This piece is the dark cockpit glazing of a toy jet. It is there for looks and closes nothing, but it sits where hands touch.

Sizes in millimetres, from the front end of the flat sill it stands on:
- The sill widens to about 19 and meets a fairing 55 behind the datum. The fairing's face leans forward by 5°, and is 17 wide and about 8 high.
- A boss 2 high stands on the sill. It is 54 long and 17.9 across at its widest, 36 behind the datum.
- The outline must run smoothly into the fairing and show where the windscreen ends.
- Air load at 10 m/s is below 0.1 N.
- Mass matters more than strength.
- 60,000 a year, for outdoor toy use.

With almost no load, the lightest skin wins: black ABS sheet, vacuum formed to a wall of 0.35 mm and trimmed at the sill. The colour is in the sheet, so nothing needs painting.

The bubble is about 19 mm wide and rises 9.7 mm above the sill at its highest. Its rear wall follows the fairing's 5° lean, which also lets the shell lift off its tool. Below, it is open and fits over the boss with 0.1 mm to spare for glue, so the boss sets its position and no jig is needed. The fairing's top overhangs its foot by 0.7 mm, so the shell is slid down along the fairing's face, not dropped straight.

A groove 0.8 mm wide and 0.3 mm deep, 16 mm from the front, marks the windscreen frame. It starts above the boss, so the inside of the groove does not foul it.

CAD program (FreeCAD, mm):

```python
"""Canopy."""

import math
import FreeCAD as App
import Part
from FreeCAD import Vector

FOAM_DRAFT = 3
CREASE_WIDTH = 0.8
BUBBLE = [(62.5, 2.5, 1.5), (65, 4.5, 3.3), (72, 7.1, 7.2), (80, 8.6, 10), (90, 9.4, 12), (101, 9.6, 12.7), (112, 9.3, 12), (120, 8.8, 10.8), (131, 7.6, 7.8), (143, 5.5, 3.6)]
CANOPY_START, CANOPY_FRAME, CANOPY_END = 64.5, 80.5, 119.5
BUBBLE_FOOT = -3
CANOPY_BOSS = 2
FORMED_WALL = 0.35


def tan(degrees):
    return math.tan(math.radians(degrees))


def running_total(steps):
    """The distance from the start to each point, given the steps between them."""
    run = [0]
    for step in steps:
        run.append(run[-1] + step)
    return run


def steps_passed(run, s):
    """How many entries of the running total lie at or before s."""
    return sum(1 for r in run if r <= s)


def flowing(rows, count):
    """Rows at even steps, on curves that pass through the given ones without overshooting them."""
    steps = [math.hypot(b[0] - a[0], max(abs(v - u) for u, v in zip(a[1:], b[1:]))) for a, b in zip(rows, rows[1:])]
    rates = [[(v - u) / h for u, v in zip(a, b)] for a, b, h in zip(rows, rows[1:], steps)]
    slopes = [rates[0], *([2 * p * q / (p + q) if p * q > 0 else 0 for p, q in zip(a, b)] for a, b in zip(rates, rates[1:])), rates[-1]]
    run, out = running_total(steps), []
    for i in range(count):
        s = run[-1] * i / (count - 1)
        k = min(steps_passed(run, s), len(steps)) - 1
        t, h = (s - run[k]) / steps[k], steps[k]
        out.append([(1 + 2 * t) * (1 - t) ** 2 * a + t * (1 - t) ** 2 * h * p + t * t * (3 - 2 * t) * b + t * t * (t - 1) * h * q
                    for a, b, p, q in zip(rows[k], rows[k + 1], slopes[k], slopes[k + 1])])
    return out


def spline_section(points):
    """A section bounded by a spline through the points and a straight foot."""
    curve = Part.BSplineCurve()
    curve.interpolate(Points=points, Parameters=[float(k) for k in range(len(points))])
    return Part.Wire([curve.toShape(), Part.LineSegment(points[-1], points[0]).toShape()])


def frame_section(station, trace, spans):
    """A section across the aircraft, through evenly spaced points of the trace (x, z)."""
    fine = [Vector(x, -station, z) for x, z in trace]
    run = running_total([(b - a).Length for a, b in zip(fine, fine[1:])])
    points = [fine[0]]
    for k in range(1, spans):
        s = run[-1] * k / spans
        i = steps_passed(run, s) - 1
        points.append(fine[i] + (fine[i + 1] - fine[i]) * ((s - run[i]) / (run[i + 1] - run[i])))
    points.append(fine[-1])
    return spline_section(points)


HALF_TURN = [math.pi * k / 300 for k in range(301)]


def arch(station, x, half, height, fullness=2, foot=0):
    """An oval arch on its foot, drafted from there; a negative height hangs it below."""
    rises = [abs(math.sin(t)) ** (2 / fullness) if 0 < t < 3.14 else 0 for t in HALF_TURN]
    lean = tan(FOAM_DRAFT) * abs(height) * min(fullness - 2, 1)
    return frame_section(station, [(x + (half - lean * r) * math.copysign(abs(math.cos(t)) ** (2 / fullness), math.cos(t)), foot + height * r) for t, r in zip(HALF_TURN, rises)], 16)


def bubble(inset=0):
    """Canopy and fairing as one shape, on the sill."""
    sections = [arch(s - CANOPY_START, 0, half - inset, height - inset, 2.15, BUBBLE_FOOT) for s, half, height in flowing(BUBBLE, 20)]
    # solid, not ruled, not closed, up to degree 8
    return Part.makeLoft(sections, True, False, False, 8)


def canopy_end(ahead=0):
    """The canopy's rear face, which leans forward."""
    return App.Placement(Vector(0, CANOPY_START - CANOPY_END + ahead, 0), App.Rotation(Vector(1, 0, 0), -5))


def canopy_form(inset=0):
    """The canopy's outside or inside, down to its buried foot, with the windscreen's frame line."""
    ahead_of_end = Part.makeBox(60, 100, 60, Vector(-30, 0, -30)).transformed(canopy_end(inset).toMatrix())
    form = bubble(inset).common(ahead_of_end)
    width = CREASE_WIDTH + 2 * inset
    crease = Part.makeBox(30, width, 30, Vector(-15, CANOPY_START - CANOPY_FRAME - width / 2, CANOPY_BOSS + 0.6 - inset))
    crease = crease.cut(bubble(inset + 0.3))
    return form.cut(crease)


def make_canopy():
    above_sill = Part.makeBox(60, 100, 60, Vector(-30, -80, 0))
    canopy = canopy_form().common(above_sill)
    return canopy.cut(canopy_form(FORMED_WALL)).removeSplitter()


result = make_canopy()
Part.show(result)
```
